Behind the seam between the front and back covers of a robot's torso, something must keep the two edges flush on the right flank. Both covers are 3 mm thick and stand 0.5 mm apart. Heights count from the floor: a similar support ends at 761 mm, and a 25 mm hole for an arm's shaft crosses the seam with its middle at 1122 mm. The seam leans back 10 degrees. The flanks meet at an angle that changes along it, from about 25 degrees at the bottom through 28 to about 15 at the top. The back cover comes off for service and has screw holes 8 mm behind the seam, at heights of 820 and 1029 mm, for M4 screws. The front stays on. Visitors may push on the seam with a hand. Yearly need: 200.

A bent metal strip has one fold angle, and here the angle changes all the way up. I print the strip in PA12, so it follows both flanks as they are.

It reaches 15 mm to each side of the seam and is 3 mm thick. The front half is bonded inside the front cover. The back cover is screwed to the other half: pushed in, its edge bears on the strip after 0.2 mm, and the front helps to carry it. A push on the front's edge alone takes the back along only at the two screws; between them, 212 mm apart, the front's edge can dip below the back's. A hand laid across the seam presses both, but fingers on the front's edge alone don't, and there the strip as drawn fails to keep the edges flush. It must get a third boss and insert midway, at a height of 925 mm, and the back cover a hole to match: over half the span the same push bends the edge about an eighth as much. Whether the step that is left can still be felt must be tried by hand on the first robot. The strip's face lies 0.2 mm under the covers' inner walls, which leaves room for the adhesive.

It runs from 763 to 1057 mm, clear of the support below and more than 50 mm short of the shaft's hole. At each screw a boss of 10 mm diameter and 10 depth holds an M4 insert, because this joint is opened for service. The bosses stand 0.2 mm proud of the strip, so the screws clamp the cover on them without bending it.

The model, in FreeCAD:

```python
"""Upper lap right. Origin in the robot's middle, on the axis of the arm's shaft, 1122 above the floor; y runs up along the leaning seam, z forward and square to it."""

import FreeCAD as App
import Part
from FreeCAD import Vector
import math

WALL = 3  # formed ABS covers
FRONT_Y, BACK_Y, SHOULDER_Z = -255, 120, 1260
LEAN = 10  # of the screen and the torso's seam
FIN_Y, FIN_Z = 5, 1122
FRONT_ROWS = [(300, 254, FRONT_Y, 129, 2, 0.71), (420, 255, FRONT_Y, 129, 2, 0.71), (475, 255, -252, 129, 2, 0.71), (570, 252, -232, 132, 2, 0.74),
              (700, 243, -206, 138, 2, 0.82), (820, 236, -183, 146, 2, 0.9), (1000, 234, -149, 154, 2, 1.0), (1170, 234, -117, 158, 2, 1.0)]
BACK_ROWS = [(*r[:2], BACK_Y, flat, lean, full) for r, (flat, lean, full) in zip(
    FRONT_ROWS, [(85, 8, 0.8), (85, 8, 0.8), (85, 8, 0.8), (85, 12, 0.8), (85, 20, 0.9), (85, 26, 1.0), (100, 16, 1.0), (120, 6, 1.0)])]
SHOULDER_RX, SHOULDER_RY, BACK_FALL = 84, 42, 13
FACET, FACET_AT, FACET_SPREAD = 8, 54, 18  # each shoulder is flattened to a slope: by so much, at this angle of its round, and so far each way
LAP, LAP_T, LAP_SCREW = 15, 3, 8  # strips behind the torso's seam: width to each side, the screws' distance from it
CHEST = App.Placement(Vector(0, FIN_Y, FIN_Z), App.Rotation(Vector(1, 0, 0), 90 - LEAN))  # x across, y up the screen, z out of the screen


def sin(a): return math.sin(math.radians(a))


def cos(a): return math.cos(math.radians(a))


def tan(a): return math.tan(math.radians(a))


def chest(x, y, z): return CHEST.inverse().multVec(Vector(x, y, z))


def seam_y(z): return FIN_Y + (z - FIN_Z) * tan(LEAN)


def smooth(rows, z):
    """The row at z, on curves through the given rows that never overshoot them."""
    k = min(max(sum(r[0] <= z for r in rows) - 1, 0), len(rows) - 2)
    rate = lambda i: [(q - p) / (rows[i + 1][0] - rows[i][0]) for p, q in zip(rows[i], rows[i + 1])]
    slope = lambda i: [2 * p * q / (p + q) if p * q > 0 else 0 for p, q in zip(rate(max(i - 1, 0)), rate(min(i, len(rows) - 2)))]
    h = rows[k + 1][0] - rows[k][0]
    t = (z - rows[k][0]) / h
    return [(1 + 2 * t) * (1 - t) ** 2 * a + t * (1 - t) ** 2 * h * p + t * t * (3 - 2 * t) * b + t * t * (t - 1) * h * q
            for a, b, p, q in zip(rows[k], rows[k + 1], slope(k), slope(k + 1))]


def conic(t, start, corner, end, fullness):
    weights = (1 - t) ** 2, 2 * fullness * t * (1 - t), t * t
    return [sum(w * p[i] for w, p in zip(weights, (start, corner, end))) / sum(weights) for i in (0, 1)]


def inward(skin, s, t, inset):
    """The point (s, t) of a skin, moved along its normal; t runs anticlockwise and s upward."""
    e = 1e-4
    normal = (skin(s, t + e) - skin(s, t - e)).cross(skin(s + e, t) - skin(s - e, t)).normalize()
    return skin(s, t) - normal * inset


def torso_skin(side, s, t):
    """s: 0 to 1 up the trunk, 1 to 2 over the shoulder; t: 0 at the seam to 1 at the flat. side: -1 front, 1 back."""
    rows = BACK_ROWS if side > 0 else FRONT_ROWS
    z0, z1, turn = rows[0][0], rows[-1][0], 90 * max(s - 1, 0)
    _, half, far, flat, lean, fullness = smooth(rows, z0 + (z1 - z0) * min(s, 1))
    z, roll = z0 + (z1 - z0) * min(s, 1) + (SHOULDER_Z - z1) * sin(turn), 1 - cos(turn)
    far += SHOULDER_RY * roll + (z - z1) * tan(LEAN) * (s > 1) if side < 0 else -SHOULDER_RY * roll
    half, flat, depth = half - SHOULDER_RX * roll, flat - SHOULDER_RX * 0.6 * roll, abs(far - seam_y(z))
    half -= FACET * math.exp(-((turn - FACET_AT) / FACET_SPREAD) ** 2)
    x, d = conic(t, (half, 0), (half - depth * tan(lean), depth), (flat, depth), fullness)
    return chest(x, seam_y(z) + side * d, z - d * tan(BACK_FALL) * (side > 0))


def by_seam(half, s, distance, inset, side=1):
    """The point of the front (-1) or back (1) that lies so far from the seam and so far under the skin."""
    skin = lambda s, t: torso_skin(half, s, t)
    p = inward(skin, s, 0.05 * distance / (skin(s, 0.05) - skin(s, 0)).Length, inset * half)
    return Vector(side * p.x, p.y, p.z)


side = -1

start, end, screwed = 0.532, 0.87, [0.6, 0.84]  # ends and screws, as s of the torso's skin
under = WALL + 0.2


def section(s):
    run = lambda inset: [by_seam(half, s, distance, inset, side) for half, distance in ((-1, LAP), (-1, 2), (1, 2), (1, LAP))]
    points = run(under) + run(under + LAP_T)[::-1]
    normal = (points[3] - points[0]).cross(points[6] - points[1]).normalize()
    flat = [p - normal * (p - points[1]).dot(normal) for p in points]
    return Part.makePolygon(flat + flat[:1])


sections = [section(start + (end - start) * k / 12) for k in range(13)]
strip = Part.makeLoft(sections, True, False, False, 8)
for s in screwed:
    outside = by_seam(1, s, LAP_SCREW, 0, side)
    way = by_seam(1, s, LAP_SCREW, 1, side) - outside  # into the torso
    top = outside + way * WALL
    strip = strip.fuse(Part.makeCylinder(5, 10, top, way))
    strip = strip.cut(Part.makeCylinder(2.5, 10, top, way))

result = strip
Part.show(result)
```
